A hand brush that cleans the drums of a wool carder uses a pad of wire cloth, 58 x 40 mm on a 1.5 mm backing, and needs a block to join it to its handle. The handle is beech, 16 mm thick, with a flat sloping face 53 mm long, in which two pilot holes for 3 mm screws, 15 deep, lie 16 and 31 mm from the lower end. Pressed into the wires with 30 N and used in greasy wool, it is made 400 times a year.

The pad needs a stiff, flat bed that glue holds to, and beech gives both. The block is sawn to 66 x 45 x 16 with the grain along its length. It is 2.5 mm wider than the pad on each side, which protects the edges of the cloth.

The two end edges on the pad's side have 4 mm chamfers. They shorten that face to 58, exactly the pad's length, and lead the block past the drum's wires.

The screws go in from the pad's side, at 19 and 34 mm from one end, so the block stands 3 mm past the lower end of the handle's sloping face. Their heads are countersunk flush and the pad covers them. A 30 mm screw through 16 mm of block leaves 14 in the handle, 1 short of the pilot's depth. Pressing the brush pushes the block onto the handle, so the screws carry little of the 30 N.

The part in FreeCAD (millimetres):

```python
"""Brush head."""

import FreeCAD as App
import Part
from FreeCAD import Vector

BRUSH_SCREW = (3, 30)
CLEAR = {2.5: 3, 3: 3.4, 3.5: 4, 4: 4.5}
HEAD_L = 66
HEAD_W = 45
HEAD_T = 16
HEAD_EDGE = 4
BRUSH_SCREWS = (19, 34)


def screw_hole(x, screw, sunk=0):
    r = screw[0] + sunk
    shank = Part.makeCylinder(CLEAR[screw[0]] / 2, HEAD_T, Vector(x, 0, 0))
    sink = Part.makeCone(0, r, r, Vector(x, 0, HEAD_T - r))
    return shank.fuse(sink)


y = -HEAD_W / 2
profile = Part.makePolygon([
    Vector(0, y, 0),
    Vector(HEAD_L, y, 0),
    Vector(HEAD_L, y, HEAD_T - HEAD_EDGE),
    Vector(HEAD_L - HEAD_EDGE, y, HEAD_T),
    Vector(HEAD_EDGE, y, HEAD_T),
    Vector(0, y, HEAD_T - HEAD_EDGE),
    Vector(0, y, 0),
])
head = Part.Face(profile).extrude(Vector(0, HEAD_W, 0))
for s in BRUSH_SCREWS:
    head = head.cut(screw_hole(s, BRUSH_SCREW))

result = head
Part.show(result)
```
